An outrunner motor on a drone needs a top that joins its magnet ring, its shaft and the propeller. Heights are from the motor's mounting face.

- Shaft: 8.03 mm, with a collar face at 28.5 mm and its seat ending at 36.5 mm.
- Steel ring: 45.5 mm bore, 49.5 mm outside, top at 30.5 mm. It must run true, as the magnets clear the stator by 0.25 mm.
- Fourteen magnets, each a 21-degree arc 1.5 mm thick, line the ring with their tops at 28.5 mm. They need even spacing while their glue cures.
- The winding reaches up to 30.5 mm, between 12 and 20 mm radius.
- Propeller: hub 23 mm across, seated at 37 mm and clamped by a nut. It must not slip at 1.08 N m, whatever angle it is fitted at.
- Cooling air rises through the motor and has to leave.
- Speed under load is about 9,500 rpm, outdoors in dry weather.
- Yearly need: 8,000.

The 0.25 mm air gap rules the manufacture. The shaft's bore and the ring's spigot are cut in one chucking, so they share an axis. Aluminium 7075-T6 keeps the spinning mass low and is strong enough for press fits and a clamped seat.

The spigot is 45.58 mm, a 0.08 mm press in the ring, and 2 mm long. Below it a comb of fourteen teeth hangs 1.5 mm down between the magnets. Each notch is 21.4 degrees wide, which leaves a 21-degree magnet 0.2 degree of play a side.

The web is 3 mm thick with its underside at 32 mm, so it clears the winding by 1.5 mm. Five vents between 13 and 21 mm radius let the air out. The 4.5 mm spokes between them carry the torque: 1.08 N m at 17 mm radius is about 13 N each.

The propeller's seat has 18 radial vees, 0.4 mm deep. They are grooves between flat lands, so they don't bite into the hub: friction under the nut's clamp holds the propeller, at any angle and with no matching key. At a friction of 0.15 and a mean radius of 8 mm, 1.08 N m needs a clamp of 900 N. The M6 nut gives about 1,700 N at 2 N m above its own drag, so it must be tightened to at least that.

The part in build123d (millimetres):

```python
"""Rotor cap."""

import math
from build123d import *

BEARING_BORE = 8
STATOR_D = 42
POLES = 14
AIR_GAP = 0.25
MAGNET_T = 1.5
MAGNET_ARC = 21
BELL_D = 49.5
BELL_TOP = 35
BELL_EDGE = 2
RING_BORE, RING_TOP = STATOR_D + 2 * (AIR_GAP + MAGNET_T), 30.5
CAP_SPIGOT, CAP_WEB_Z, CAP_POCKET_D, CAP_HUB_D = 2, 32, 43, 12
COMB_D, COMB_H, COMB_PLAY = RING_BORE - 0.2, 1.5, 0.2  # teeth on the cap space the magnets; the play is in degrees a side
VENTS, VENT_R, VENT_CORNER, SPOKE_W = 5, (13, 21), 3, 4.5
PROP_SEAT, SEAT_D, SEAT_FLARE = 37, 23, 1
SERRATIONS, SERRATION_DEPTH = 18, 0.4  # radial vees knurl the propeller's seat
RING_PRESS = 0.08
LEAD_IN = 0.3


def polar(radius, degrees):
    return radius * math.cos(math.radians(degrees)), radius * math.sin(math.radians(degrees))


def outline(points, radius=0, inset=0):
    with BuildSketch() as sketch:
        turn = sum(a[0] * b[1] - a[1] * b[0] for a, b in zip(points, [*points[1:], points[0]]))
        Polygon(*(points if turn > 0 else points[::-1]), align=None)
        if inset:
            offset(amount=-inset, kind=Kind.INTERSECTION)
        if radius:
            fillet(sketch.vertices(), radius)
    return sketch.sketch


def turned(profile, axis=Axis.Z):
    """A solid of revolution from (radius, place along the axis) corners."""
    corners = [(r, 0, z) if axis == Axis.Z else (z, r, 0) for r, z in profile]
    return Solid.revolve(Face(Wire.make_polygon(corners)), 360, axis)


def vent_plan():
    with BuildSketch() as vents:
        Circle(VENT_R[1])
        Circle(VENT_R[0], mode=Mode.SUBTRACT)
        with PolarLocations(0, VENTS):
            Rectangle(BELL_D, SPOKE_W, align=(Align.MIN, Align.CENTER), mode=Mode.SUBTRACT)
        fillet(vents.vertices(), VENT_CORNER)
    return vents.sketch


CAP_Z = RING_TOP - CAP_SPIGOT
COMB_Z, NOTCH_ARC = CAP_Z - COMB_H, MAGNET_ARC + 2 * COMB_PLAY

bore, spigot, comb, vents = BEARING_BORE / 2, (RING_BORE + RING_PRESS) / 2, COMB_D / 2, vent_plan()
notch = outline([(0, 0), polar(BELL_D / 2, -COMB_PLAY), polar(BELL_D / 2, NOTCH_ARC - COMB_PLAY)])
vee = Solid.extrude(Face(Wire.make_polygon([(bore - 1, y, PROP_SEAT + z) for y, z in ((0, -SERRATION_DEPTH), (1, 1 - SERRATION_DEPTH), (-1, 1 - SERRATION_DEPTH))])), (SEAT_D / 2, 0, 0))
with BuildPart() as cap:
    add(turned([(bore + LEAD_IN, CAP_Z), (CAP_HUB_D / 2, CAP_Z), (CAP_HUB_D / 2, CAP_WEB_Z), (CAP_POCKET_D / 2, CAP_WEB_Z),
                (CAP_POCKET_D / 2, COMB_Z), (comb - LEAD_IN, COMB_Z), (comb, COMB_Z + LEAD_IN), (comb, CAP_Z), (spigot, CAP_Z + LEAD_IN), (spigot, RING_TOP),
                (BELL_D / 2, RING_TOP), (BELL_D / 2, BELL_TOP), (SEAT_D / 2 + SEAT_FLARE, BELL_TOP), (SEAT_D / 2, PROP_SEAT), (bore, PROP_SEAT), (bore, CAP_Z + LEAD_IN)]))
    fillet(cap.edges().filter_by(GeomType.CIRCLE).filter_by(lambda e: e.radius > BELL_D / 2 - 0.01).sort_by(Axis.Z)[-1], BELL_EDGE)
    extrude(vents.moved(Pos(0, 0, CAP_WEB_Z)), PROP_SEAT - CAP_WEB_Z, mode=Mode.SUBTRACT)
    with BuildSketch(Plane.XY.offset(COMB_Z)):
        with PolarLocations(0, POLES):
            add(notch)
        Circle(CAP_HUB_D, mode=Mode.SUBTRACT)
    extrude(amount=COMB_H, mode=Mode.SUBTRACT)
    with PolarLocations(0, SERRATIONS):
        add(vee, mode=Mode.SUBTRACT)

result = cap.part
```
